Wanted: a rail on the outside of a nursery chest, where the parent hangs towels and baby clothes.

The chest's side is an 18 mm board. Two M6 bolts come through it from inside, 400 mm apart on a level line, and stand 7 mm out of its outer face. They are the only fixing, and nothing of the fixing may show from outside. Between rail and board there must be at least 20 mm for fingers and folded cloth.

The load is 3 kg, or 30 N, anywhere along the rail. Hands and damp towels touch it daily, and a child may bump into it, so it can have no sharp ends. One a chest makes 5,000 a year.

The hidden bolts settle the stock. Solid bar can be tapped in its own ends, while tube would need welded-in nuts. A 16 mm mild steel bar leaves 5 mm round an M6 thread. For the load it is far stronger than needed: 30 N at mid-length gives under 10 N/mm².

The bar is bent into a U whose legs meet the board at the two bolts. Its centre line stands 30 mm out, which leaves 22 mm clear. The bends have a 24 mm centre-line radius, 1.5 times the diameter. That leaves only 6 mm of straight at each end, too short for a bender's clamp, so the bar is bent with longer ends and sawn back.

The ends are then drilled 14 mm deep and tapped for 10 mm, so a bolt that reaches 7 mm in cannot bottom. Powder coat keeps damp off the steel; the threads are masked.

The part in FreeCAD (millimetres):

```python
"""Hanging rail."""

import math

import FreeCAD as App
import Part
from FreeCAD import Vector

HANGER_D = 16
HANGER_OUT = 30
HANGER_R = 24
HANGER_Y, HANGER_THREAD, HANGER_TAP_DEEP, HANGER_DRILL, HANGER_DRILL_DEEP = 200, 6, 10, 5, 14

bend_x = HANGER_OUT - HANGER_R
bend_y = HANGER_Y - HANGER_R
mid = HANGER_R * math.sqrt(0.5)

p1 = Vector(0, -HANGER_Y, 0)
p2 = Vector(bend_x, -HANGER_Y, 0)
p3 = Vector(HANGER_OUT, -bend_y, 0)
p4 = Vector(HANGER_OUT, bend_y, 0)
p5 = Vector(bend_x, HANGER_Y, 0)
p6 = Vector(0, HANGER_Y, 0)

path = Part.Wire([
    Part.LineSegment(p1, p2).toShape(),
    Part.Arc(p2, Vector(bend_x + mid, -bend_y - mid, 0), p3).toShape(),
    Part.LineSegment(p3, p4).toShape(),
    Part.Arc(p4, Vector(bend_x + mid, bend_y + mid, 0), p5).toShape(),
    Part.LineSegment(p5, p6).toShape(),
])
profile = Part.Wire([Part.Circle(p1, Vector(1, 0, 0), HANGER_D / 2).toShape()])
rail = path.makePipeShell([profile], True, False)

result = rail
for end in (p1, p6):
    drill = Part.makeCylinder(HANGER_DRILL / 2, HANGER_DRILL_DEEP, end, Vector(1, 0, 0))
    thread = Part.makeCylinder(HANGER_THREAD / 2, HANGER_TAP_DEEP, end, Vector(1, 0, 0))
    result = result.cut(drill).cut(thread)

Part.show(result)
```
